The main roller of a robot vacuum sweeps hard floors and rugs. Design the soft body with its sweeping vanes, which sits on the roller's tube.

- Tube: aluminium, 16 mm outside, 148.4 mm long. The soft body may not pass its ends.
- The axis runs 19 mm above the floor and can sink about 1 mm under the roller's own weight.
- The roller turns in a tunnel of 20.7 mm radius, at 1,200 rpm and 55 mN m, anticlockwise seen from the drive end.
- Four bought bristle strips, reaching 18.5 mm from the axis, are glued on midway between vanes and follow their line.
- Dirt must be moved toward the middle, where the air inlet is 48 mm wide.
- Some edge should touch the floor at every moment, to keep the roller quiet.
- Hair, grit, damp. 300,000 a year.

Four vanes and four bristle strips make eight rows, 45° apart. I twist each vane by 55° from the middle to each end. As 55 is more than 45, the next row lands before the last one leaves the floor. The ends lead in the direction of turning, so the V pushes dirt inward to the inlet.

The vanes reach a 19 mm radius: they just touch the floor, bend as the roller sinks, and clear the tunnel by 1.7 mm. Each thins from about 2 mm at the root to 1 mm at the tip, so that it bends most about 4 mm from the tip, not at the root.

TPU is soft and stands up to grit. It is moulded straight over the tube as a 2.5 mm sleeve, 21 mm across, which saves a gluing step, and grips the tube as it shrinks. Two mould halves and two slides meet in the middle of each twisted vane, so each draws only a quarter of the roller.

The part in CadQuery (millimetres):

```python
"""Roller vanes. The axis is z, counted from the roller's middle; the drive end is at +z."""

import cadquery as cq

ROLLER_D = 38
ROLLER_X = 74.2
TUBE_D = 16
SLEEVE_R = 10.5
VANE_TWIST = 55
VANES = 4
VANE_START = 180 / VANES - VANE_TWIST / 2


def chevron(*points):
    """The section at the roller's middle, twisted out to both ends."""
    half = (
        cq.Workplane("XY")
        .transformed(rotate=(0, 0, VANE_START))
        .polyline(points)
        .close()
        .twistExtrude(ROLLER_X, VANE_TWIST)
    )
    return [half, half.mirror("XY")]


vane = chevron((SLEEVE_R - 1, -1.1), (ROLLER_D / 2 - 0.01, -0.5), (ROLLER_D / 2 - 0.01, 0.5), (SLEEVE_R - 1, 1.1))
vanes = cq.Workplane("XY").circle(SLEEVE_R).circle(TUBE_D / 2).extrude(ROLLER_X, both=True)
for i in range(VANES):
    for half in vane:
        vanes = vanes.union(half.rotate((0, 0, 0), (0, 0, 1), i * 360 / VANES))

result = vanes
```
